Two of these, one on each end of a crank shaft, raise and lower a dancing toy's legs by 1.5 mm either way, half a turn apart, at 86 rpm; that makes 100,000 a year. Measured outward from its inner end, the part fits over 5.3 mm of steel hexagon, 3 mm across flats, with one corner milled flat 1 mm from the axis, on opposite sides at the two shaft ends. It turns in a 6.12 mm acetal bore from 0.3 to 6.1 mm. The acetal leg has level jaws 9.4 mm apart from 6.5 to 9.1 mm, then a plate to 11.5 mm with an upright slot 5.2 mm wide, centred on the shaft. A 2.2 x 5 mm screw with a 7 mm flange keeps the leg on. A slap can put 100 N on one leg.

Bore and leg are both acetal, so the part is nylon, which slides better on acetal than acetal does on itself. Moulding gives journal, cam and stub in one piece.

The bore is a hexagon without one corner, so the part goes on one way only. With the shaft's flats on opposite sides, one mould serves both ends and the half turn cannot be missed.

The 9.2 mm cam sits 1.5 mm off the axis. It needs at least 9 mm to cover the 6 mm journal all round; then both leave the same mould half, parted at the cam's outer face, and no seam crosses a running face. A 5 mm stub, in line with the shaft, guides the slot and ends 0.2 mm beyond the plate, so the screw's flange never clamps the leg.

Under 100 N, acting 2.1 mm outside the bearing, the solid 6 mm section sees about 10 MPa.

The model, in build123d:

```python
"""Eccentric. A journal, the lift cam and a stub that guides the leg; z points outward."""

import math
from build123d import *

RIB_DRAFT = 0.5
CUT = Mode.SUBTRACT
SCREW_D = 2.2
FLANGED_L = 5
PILOT_D = 1.8
HEX = 3
HEX_PRESS = 0.06
SHAFT_L = 31
KEY_FLAT = 1  # from the axis; one corner is milled off at each end, on opposite sides, so that the eccentrics only go on half a turn apart
JOURNAL_D = 6
JOURNAL_X = 10.2
THROW, LIFT_CAM_D, STUB_D = 1.5, 9.2, 5
YOKE_X, PLATE_X, CAM_END = 16.7, (19.3, 21.7), 21.9
FRAMES = {"X": (Plane.YZ, 1), "Y": (Plane.XZ, -1), "Z": (Plane.XY, 1)}


def discs(diameter, *places):
    with BuildSketch() as outline:
        with Locations(*places or [(0, 0)]):
            Circle(diameter / 2)
    return outline.sketch


def hexagon(flats, keyed=False):
    """With a corner on +x, which a keyed one lacks."""
    with BuildSketch() as outline:
        RegularPolygon(flats / 2, 6, major_radius=False)
        if keyed:
            with Locations((KEY_FLAT + (flats - HEX) / 2, 0)):
                Rectangle(flats, 2 * flats, align=(Align.MIN, Align.CENTER), mode=CUT)
    return outline.sketch


def pull(outline, axis, start, end, draft=0, mode=Mode.ADD):
    """Extrudes an outline along an axis from start to end, narrowing by the draft."""
    plane, sign = FRAMES[axis]
    way = math.copysign(1, sign * (end - start))
    bodies = extrude(outline, amount=abs(end - start), dir=(0, 0, way), mode=Mode.PRIVATE).solids()
    if draft:
        bodies = [b.draft(b.faces().filter_by(Plane.XY, reverse=True), Plane((0, 0, 0), z_dir=(0, 0, way)), draft) for b in bodies]
    add([b.moved(plane.offset(sign * start).location) for b in bodies], mode=mode)


def pilot_holes(places, axis, mouth, floor):
    """Holes for tapping screws, with a lead-in."""
    pull(discs(PILOT_D, *places), axis, mouth, floor, RIB_DRAFT, CUT)
    pull(discs(SCREW_D + 0.1, *places), axis, mouth, mouth + math.copysign(0.35, floor - mouth), 45, CUT)


LIFT_CAM_Z = (YOKE_X - 0.1 - JOURNAL_X, PLATE_X[0] - 0.1 - JOURNAL_X)

end = CAM_END - JOURNAL_X
with BuildPart() as part:
    pull(discs(JOURNAL_D), "Z", 0, LIFT_CAM_Z[0])
    chamfer(part.faces().sort_by(Axis.Z)[0].edges(), 0.3)
    pull(discs(LIFT_CAM_D, (THROW, 0)), "Z", *LIFT_CAM_Z)
    pull(discs(STUB_D), "Z", LIFT_CAM_Z[1], end)
    chamfer(part.faces().sort_by(Axis.Z)[-1].edges(), 0.3)
    pull(hexagon(HEX - HEX_PRESS, keyed=True), "Z", 0, SHAFT_L / 2 - JOURNAL_X, mode=CUT)
    pull(hexagon(HEX + 0.7, keyed=True), "Z", 0, 0.4, 45, CUT)
    pilot_holes([(0, 0)], "Z", end, end - FLANGED_L - 0.5)

result = part.part
```
